Former for the three windings of a 480 V control transformer, wound before it slides onto the core. Datum: core leg axis; x across, y up, z forward.

- Centre leg 28.6 (x) × 35 mm (y). Outer legs, also 35 high, start at x = ±28.6. Yokes are 42.9 apart in z.
- The coil builds 12.6 mm outward in x and reaches y = ±36.
- Two terminal blocks sit in front, 65.6 wide, from |y| = 21.5 to 45, hollow behind. Each has four 2 mm pins at x = ±31, |y| = 27.25 and 39.25.
- Four mains leads, 1.3 mm over their sleeves, leave upward within x = ±6.5 and must stay apart during winding. Two 2.5 mm leads leave below at x = ±13.5. No threading.
- Mains turns start 2 mm behind the front wall; creepage to the core at least 7 mm.
- Class 105, flame-retardant; 50,000 yearly.

At this volume the shape calls for moulding, and PA6-GF30 V0 meets the heat and flame needs. The mould opens along x; two slides along z form the bore, the holes and the lead guides.

The bore clears the leg by 0.4 and 0.6 mm. Its side walls are 1.1 mm, thinning to 0.9 mm at the ends through draft. The length is 42 mm, 0.9 mm under the window, and 1.5 mm flanges leave 39 mm for winding.

Between the outer legs the flanges are 56.4 mm wide. Above and below the core the front one widens to 68 mm ears that carry the blocks, with slightly long holes for their pins.

Leads are laid in from the edges: a 1.6 mm slit leads to a 20 × 6.2 mm port for the mains side, and two 3.2 mm slots serve the other. The port starts at y = 21.8, so creepage is 2 + 1.5 + 4.3 = 7.8 mm. Pairs of 3 mm high ribs, 1.2 mm apart, pinch each fine sleeve.

CAD program (CadQuery, mm):

```python
"""Bobbin."""

from math import hypot, radians, tan
import cadquery as cq

CORE_W = 85.8
LEG = CORE_W / 6
TONGUE = 2 * LEG
STACK = 35
BOBBIN_L, BOBBIN_DRAFT = 42, 0.5
SLOPE = tan(radians(BOBBIN_DRAFT))
TONGUE_PLAY, STACK_PLAY, BORE_R, BORE_LEAD_IN = 0.4, 0.6, 0.5, 0.5
SIDE_WALL, CROWN_WALL, ROOT_R = 1.1, 1.5, 0.4
BORE_W, BORE_H = TONGUE + TONGUE_PLAY, STACK + STACK_PLAY
TUBE_W, TUBE_H, TUBE_R = BORE_W + 2 * SIDE_WALL, BORE_H + 2 * CROWN_WALL, BORE_R + SIDE_WALL
FLANGE_W, FLANGE_H, FLANGE_R, FLANGE_T = 56.4, 81.4, 13, 1.5
EAR_W, EAR_FROM, EAR_TO, EAR_R = 68, 19, 45, 5  # the front flange widens behind each block
PORT_W, PORT_FROM, PORT_TO, PORT_R = 20, 21.8, 28, 1.5  # for the primary leads; 7.8 of creepage from turns to core
SLIT_W, LEAD_SLOT_W = 1.6, 3.2  # primary and secondary leads are laid in from the ears' edges
PRIMARY_SLEEVE = 1.3
COIL_L = BOBBIN_L - 2 * FLANGE_T
LEAD_INNER_X = 3.5
LEAD_SECONDARY_X = 13.5
GUIDE_L, GUIDE_T, GUIDE_H, GUIDE_GAP, GUIDE_LEAD_IN, GUIDE_ROOT_R = 3, 1.2, 3, PRIMARY_SLEEVE - 0.1, 0.4, 0.3
GUIDE_INNER_Y, GUIDE_OUTER_X, GUIDE_OUTER_Y = 30, 14, 27
GUIDES = {  # x, y, and the angle at which the lead runs through
    "H1": (-GUIDE_OUTER_X, GUIDE_OUTER_Y, 180), "H3": (-LEAD_INNER_X, GUIDE_INNER_Y, 90),
    "H2": (LEAD_INNER_X, GUIDE_INNER_Y, 90), "H4": (GUIDE_OUTER_X, GUIDE_OUTER_Y, 0),
}
BLOCK_FROM = 21.5
BLOCK_Y = (EAR_TO + BLOCK_FROM) / 2
PEG_D = 2
PEG_X = 62
PEG_Y = 12
PLAY, PEG_FLOAT = 0.25, 0.6  # of pegs in their holes, and of pegs along the block


def winding_channel():
    """The room between the flanges, drafted toward both sides."""
    narrow, wide = COIL_L / 2, COIL_L / 2 + EAR_W * SLOPE
    return (
        cq.Workplane("XZ")
        .polyline([(0, -narrow), (EAR_W, -wide), (EAR_W, wide), (0, narrow), (-EAR_W, wide), (-EAR_W, -wide)])
        .close()
        .extrude(EAR_TO, both=True)
    )


def flange_holes():
    # A slit port for the primary leads, open slots for the secondary's, and holes for the blocks' pegs
    def plane(y=0):
        return cq.Workplane("XY", origin=(0, y, COIL_L / 2))

    port = (
        plane((PORT_FROM + PORT_TO) / 2)
        .rect(PORT_W, PORT_TO - PORT_FROM)
        .extrude(FLANGE_T)
        .edges("|Z")
        .fillet(PORT_R)
    )
    slit = plane((PORT_FROM + EAR_TO) / 2).rect(SLIT_W, EAR_TO - PORT_FROM).extrude(FLANGE_T)
    lead_slots = (
        plane(-EAR_TO)
        .rarray(2 * LEAD_SECONDARY_X, 1, 2, 1)
        .slot2D(2 * (EAR_TO - PORT_TO), LEAD_SLOT_W, 90)
        .extrude(FLANGE_T)
    )
    pegs = [
        (x, block + y)
        for block in (-BLOCK_Y, BLOCK_Y)
        for x in (-PEG_X / 2, PEG_X / 2)
        for y in (-PEG_Y / 2, PEG_Y / 2)
    ]
    peg_holes = plane().pushPoints(pegs).slot2D(PEG_D + PEG_FLOAT, PEG_D + PLAY).extrude(FLANGE_T)
    return port.union(slit).union(lead_slots).union(peg_holes)


# Rear flange, and front flange with its two ears
rear = (
    cq.Workplane("XY", origin=(0, 0, -BOBBIN_L / 2))
    .rect(FLANGE_W, FLANGE_H)
    .extrude(FLANGE_T)
    .edges("|Z")
    .fillet(FLANGE_R)
)
ears = (
    cq.Workplane("XY", origin=(0, 0, COIL_L / 2))
    .rarray(1, EAR_FROM + EAR_TO, 1, 2)
    .rect(EAR_W, EAR_TO - EAR_FROM)
    .extrude(FLANGE_T)
    .edges("|Z")
    .fillet(EAR_R)
)
front = (
    cq.Workplane("XY", origin=(0, 0, COIL_L / 2))
    .rect(FLANGE_W, 2 * EAR_FROM)
    .extrude(FLANGE_T)
    .union(ears)
)
flanges = rear.union(front).cut(winding_channel())

# Tube and bore
x, crown, side = TUBE_W / 2, TUBE_H / 2, (TUBE_H - TUBE_W * SLOPE) / 2
tube = (
    cq.Workplane("XY", origin=(0, 0, -BOBBIN_L / 2))
    .polyline([(0, -crown), (x, -side), (x, side), (0, crown), (-x, side), (-x, -side)])
    .close()
    .extrude(BOBBIN_L)
    .edges("|Z")
    .edges("<X or >X")
    .fillet(TUBE_R)
)
bobbin = (
    flanges.union(tube)
    .edges()
    .filter(
        lambda e: abs(e.Center().x) < TUBE_W / 2 + ROOT_R
        and abs(e.Center().y) < crown + ROOT_R
        and COIL_L / 2 < abs(e.Center().z) < BOBBIN_L / 2 - ROOT_R
    )
    .fillet(ROOT_R)
)
bore_mouth = (
    cq.Sketch()
    .rect(BORE_W + BOBBIN_L * SLOPE, BORE_H + BOBBIN_L * SLOPE)
    .vertices()
    .fillet(BORE_R)
)
half_bore = (
    cq.Workplane("XY", origin=(0, 0, -BOBBIN_L / 2))
    .placeSketch(bore_mouth)
    .extrude(BOBBIN_L / 2, taper=BOBBIN_DRAFT)
)
bobbin = (
    bobbin.cut(half_bore)
    .cut(half_bore.mirror("XY"))
    .faces("<Z")
    .edges(cq.selectors.BoxSelector((-x, -crown, -BOBBIN_L / 2 - 0.1), (x, crown, -BOBBIN_L / 2 + 0.1)))
    .chamfer(BORE_LEAD_IN)
)
bobbin = bobbin.cut(flange_holes())

# Lead guides, under the primary block
for guide_x, guide_y, angle in GUIDES.values():
    guide = (
        cq.Workplane("XY", origin=(guide_x, guide_y, BOBBIN_L / 2))
        .transformed(rotate=(0, 0, angle))
        .rarray(1, GUIDE_GAP + GUIDE_T, 1, 2)
        .slot2D(GUIDE_L, GUIDE_T)
        .extrude(GUIDE_H, taper=BOBBIN_DRAFT)
    )
    bobbin = bobbin.union(guide)


def at_guide_root(edge):
    c = edge.Center()
    return abs(c.z - BOBBIN_L / 2) < 0.01 and any(hypot(c.x - gx, c.y - gy) < 2 for gx, gy, _ in GUIDES.values())


bobbin = bobbin.edges().filter(at_guide_root).fillet(GUIDE_ROOT_R)
bobbin = bobbin.faces(">Z").edges().fillet(GUIDE_LEAD_IN)

result = bobbin
```
